Design the bed of a 140 mm wide linear axis, 1,382 long; 500 a year. Datum: motor end x = 0, centreline y = 0, mounting face z = 0.

- Machine: M6 from below at y ±42.5, eleven at pitch 120 from x = 95; 8 mm dowels at x = 40 and 1,342, y = 0.
- Two rails, 15 wide, 1,260 long from x = 80, at y ±42.5, undersides at z = 16; M4 at pitch 60 from x = 110. They must lie parallel.
- Bearing housings on the same level: M5 at x = 20, 60 and 1,356, 5 mm dowels at x = 40 and 1,366, all y ±44. They reach down to z = 12 within y ±28.
- To be cleared: a bearing cap at y = 0, down to z = 11.5 from x = 77.7 to 82.7; the carriage, which runs between the side walls, down to z = 13.5 within y ±25.2, out to y ±59.5 from z = 20.5 to 40, and to y ±59 from there to z = 51.
- Side covers rest at z = 57.5 against y ±64; seven M2.5 at z = 54.5, pitch 225 about the middle.
- Far plate: M4 at y ±44, z = 8.
- Both sides: M3 square nuts at z = 36, M4 at z = 9. Earth screw M4 at x = 24, z = 23, +y side. A 2.4 mm lead crosses underneath near x = 5.

Loads: 815 N down and 542 N sideways per guide block; 6.4 kN lengthwise on a housing's dowels.

Everything here except the holes and the lead's way runs the full length, so the base is an extrusion in 6063-T6, sawn and then milled on its underside, rail seats and shoulders.

The rails bear on shoulders at y ±50, 2.5 high. Milling both along the whole length makes the rails parallel whatever the profile's bow. Under each rail a solid rib 16 wide takes the rail screws from above and the M6 from below; their positions along x differ, so they never meet. Beside the ribs the floor is hollow, with a 2.5 skin below. The central channel lies at z = 11, 1 below the housings, 0.5 below the bearing cap and 2.5 below the carriage.

An upstand 3.7 thick on each side carries the cover and its threads. The two T-slots in each wall come free with the die. The lead's way is milled from below at the motor end, 15 wide and 8.5 deep, and leaves the channel's floor closed. On the dowels, 6,400 / (2 x 5 x 5.2) is about 123 MPa, before the screws' friction helps. Anodising finishes it.

The part in build123d (millimetres):

```python
"""Base."""

import math
from typing import NamedTuple
from build123d import *

LENGTH = 1382
WIDTH = 140
SIDE = WIDTH / 2
WALL_TOP = 43.5
WALL_Y = 64
LOW_SLOT = (9, 4.5, 2, 7.4, 3.4)  # height, opening, lip, width and depth of the room: DIN 562 M4 nut
SENSOR_SLOT = (36, 3.4, 1.5, 5.9, 2.3)  # DIN 562 M3 nut
RECESS_Z, RECESS_DEPTH = (18, 28), 1
FLOOR_Z, FLOOR_Y, SEAT_Z = 11, 28.5, 16  # the screw's channel and the rail seats
SHOULDER_W, SHOULDER_Z = 2.5, 18.5  # the rails bear on it
TROUGH_Z, TROUGH_Y = 13.7, 62.5  # between shoulder and wall
SKIN, HOLLOW_TOP, HOLLOW_R = 2.5, 8.5, 1.5
HOLLOWS_Y = [(8, 35.5), (51.5, TROUGH_Y)]
UPSTAND_Y, UPSTAND_Z = (60.3, 64), (40.5, 57.5)  # a side cover hangs on its top and is screwed to its outer face
CROSS_WAY_X, CROSS_WAY_Y, CROSS_WAY_W = 5, 57.7, 20  # open to the underside and the motor end, it takes the home sensor's lead across
MOUNT_PITCH, MOUNT_COUNT = 120, 11
MOUNT_PIN, MOUNT_PIN_DEPTH, MOUNT_PIN_X, MOUNT_SLOT_L = 8, 7, 40, 12  # a hole and a slot for 8 m6 dowels
COVER_SLOT = (54.5, 5, 1.5, 7.4, 2.9)  # a slot in the side cover, not in the base: only its height, that of the cover's screws, is used here
COVER_SCREW_PITCH, COVER_SCREW_COUNT = 225, 7  # sunk in the floor of the cover's slot
RAIL_Y = 42.5
RAIL_W = 15
RAIL_X = 80
RAIL_L = 1260
RAIL_PITCH = 60
RAIL_HOLES = 21
SHOULDER_Y = RAIL_Y + RAIL_W / 2
FOOT_SCREW_Y = 44
DOWEL_D = 5
DOWEL_L = 12
EARTH_X, EARTH_Z = 24, 23
UP = (0, 0, 1)
DOWN = (0, 0, -1)
FORTH = (1, 0, 0)
BACK = (-1, 0, 0)
RIGHT = (0, -1, 0)
BOTH = (1, -1)
PITCH = {2.5: 0.45, 3: 0.5, 4: 0.7, 5: 0.8, 6: 1}
MOUTH, POINT_ANGLE = 0.3, 140


class Holes(NamedTuple):
    """A pattern of like holes: tapped, reamed or drilled, from the points `at` along `way`."""
    kind: str
    d: float
    depth: float
    way: tuple
    at: list
    end: str = "point"  # point, flat or through
    counterbore: tuple = ()  # diameter, depth
    countersink: float = 0
    sharp: bool = False  # without a chamfer, where a narrow shoulder bears on its rim

    @property
    def drill_d(self):
        return {"tapped": round(self.d - PITCH.get(self.d, 0), 2), "reamed": self.d - 0.2, "drilled": self.d}[self.kind]

    @property
    def drill_depth(self):
        if self.end == "through" or self.kind == "drilled":
            return self.depth
        return self.depth + (1.6 * PITCH[self.d] if self.kind == "tapped" else 0.8)

    @property
    def mouth_d(self):
        return self.countersink or (0 if self.kind == "drilled" or self.sharp else self.d + 2 * MOUTH)


def pairs(xs, y, z):
    return [(x, s * y, z) for x in xs for s in BOTH]


RAIL_HOLES_X = [(RAIL_L - (RAIL_HOLES - 1) * RAIL_PITCH) / 2 + k * RAIL_PITCH for k in range(RAIL_HOLES)]
HOUSING_SCREWS_X, HOUSING_DOWEL_X, FLOAT_SCREW_X, FLOAT_DOWEL_X = (20, 60), 40, 26, 16
COVER_SCREWS_X = [(k - (COVER_SCREW_COUNT - 1) / 2) * COVER_SCREW_PITCH for k in range(COVER_SCREW_COUNT)]  # from the middle
BASE_END_SCREW_Z = 8
RAIL_THREADS = Holes("tapped", 4, 10.5, DOWN, pairs([RAIL_X + x for x in RAIL_HOLES_X], RAIL_Y, SEAT_Z))
FOOT_THREADS = Holes("tapped", 5, 10.5, DOWN, pairs((*HOUSING_SCREWS_X, LENGTH - FLOAT_SCREW_X), FOOT_SCREW_Y, SEAT_Z))
BASE_DOWELS = Holes("reamed", DOWEL_D, DOWEL_L / 2, DOWN, pairs([HOUSING_DOWEL_X, LENGTH - FLOAT_DOWEL_X], FOOT_SCREW_Y, SEAT_Z))
MOUNT_THREADS = Holes("tapped", 6, 11, UP, pairs([RAIL_X + RAIL_PITCH / 4 + k * MOUNT_PITCH for k in range(MOUNT_COUNT)], RAIL_Y, 0))
BASE_END_THREADS = Holes("tapped", 4, 9, BACK, pairs([LENGTH], FOOT_SCREW_Y, BASE_END_SCREW_Z))
EARTH_THREAD = Holes("tapped", 4, SIDE - RECESS_DEPTH - WALL_Y, RIGHT, [(EARTH_X, SIDE - RECESS_DEPTH, EARTH_Z)], "through")
COVER_THREADS = [Holes("tapped", 2.5, UPSTAND_Y[1] - UPSTAND_Y[0], (0, -s, 0), [(LENGTH / 2 + x, s * UPSTAND_Y[1], COVER_SLOT[0]) for x in COVER_SCREWS_X], "through") for s in BOTH]


def facing(at, way):
    """The place of a screw or a hole that points along `way`."""
    return Location(Plane(origin=at, z_dir=tuple(-w for w in way)))


def turned(*outline):
    """A solid of revolution about z from (radius, z) corners."""
    with BuildPart() as part:
        with BuildSketch(Plane.XZ):
            Polygon(*outline, align=None)
        revolve(axis=Axis.Z)
    return part.part


def cut_holes(*patterns):
    """Cuts patterns of holes in the part that is being built."""
    for h in patterns:
        r, core = h.d / 2, h.drill_d / 2
        if h.counterbore:
            outline = [(h.counterbore[0] / 2, 0), (h.counterbore[0] / 2, -h.counterbore[1]), (r, -h.counterbore[1])]
        else:
            outline = [(h.mouth_d / 2, 0), (r, r - h.mouth_d / 2)] if h.mouth_d else [(r, 0)]
        outline.append((r, -h.depth))
        if h.drill_depth > h.depth:
            outline += [(core, -h.depth), (core, -h.drill_depth)]
        point = core / math.tan(math.radians(POINT_ANGLE / 2)) if h.end == "point" else 0
        hole = turned((0, 0), *outline, (0, -h.drill_depth - point))
        with Locations(*[facing(at, h.way) for at in h.at]):
            add(hole, mode=Mode.SUBTRACT)


def span(u0, u1, v0, v1, radius=0, mode=Mode.ADD):
    """A rectangle between these edges, in the sketch that is being drawn."""
    with Locations(((u0 + u1) / 2, (v0 + v1) / 2)):
        if radius:
            RectangleRounded(abs(u1 - u0), abs(v1 - v0), radius, mode=mode)
        else:
            Rectangle(abs(u1 - u0), abs(v1 - v0), mode=mode)


def t_slot(z, opening, lip, width, depth):
    span(SIDE - lip, SIDE, z - opening / 2, z + opening / 2, mode=Mode.SUBTRACT)
    span(SIDE - lip - depth, SIDE - lip, z - width / 2, z + width / 2, mode=Mode.SUBTRACT)


def base_section(stock=0, shoulder_stock=0):
    """The base's profile in y and z; `stock` stays on the underside and the rail seats, `shoulder_stock` on their shoulders."""
    with BuildSketch() as section:
        (inner, outer), (root, crest), slope = UPSTAND_Y, UPSTAND_Z, WALL_Y - TROUGH_Y
        Polygon((0, -stock), (SIDE, -stock), (SIDE, WALL_TOP), (outer, WALL_TOP), (outer, crest), (inner, crest), (inner, root), (WALL_Y, root - WALL_Y + inner),
                (WALL_Y, TROUGH_Z + slope), (TROUGH_Y, TROUGH_Z), (SHOULDER_Y + SHOULDER_W, TROUGH_Z), (SHOULDER_Y + SHOULDER_W, SHOULDER_Z), (SHOULDER_Y - shoulder_stock, SHOULDER_Z),
                (SHOULDER_Y - shoulder_stock, SEAT_Z + stock), (FLOOR_Y + SEAT_Z + stock - FLOOR_Z, SEAT_Z + stock), (FLOOR_Y, FLOOR_Z), (0, FLOOR_Z), align=None)
        t_slot(*LOW_SLOT)
        t_slot(*SENSOR_SLOT)
        span(SIDE - RECESS_DEPTH, SIDE, *RECESS_Z, mode=Mode.SUBTRACT)
        for hollow in HOLLOWS_Y:
            span(*hollow, SKIN, HOLLOW_TOP, HOLLOW_R, Mode.SUBTRACT)
        mirror(about=Plane.YZ)
    return section.sketch


with BuildPart() as part:
    extrude(Plane.YZ * base_section(), amount=LENGTH, dir=FORTH)
    with BuildSketch():
        with Locations((CROSS_WAY_X, 0)):
            SlotCenterToCenter(2 * CROSS_WAY_Y, CROSS_WAY_W, rotation=90)
    extrude(amount=HOLLOW_TOP, mode=Mode.SUBTRACT)
    with BuildSketch():
        with Locations((MOUNT_PIN_X, 0)):
            Circle(MOUNT_PIN / 2)
        with Locations((LENGTH - MOUNT_PIN_X, 0)):
            SlotOverall(MOUNT_SLOT_L, MOUNT_PIN)
    extrude(amount=MOUNT_PIN_DEPTH, mode=Mode.SUBTRACT)
    cut_holes(RAIL_THREADS, FOOT_THREADS, BASE_DOWELS, MOUNT_THREADS, BASE_END_THREADS, EARTH_THREAD, *COVER_THREADS)

result = part.part
```
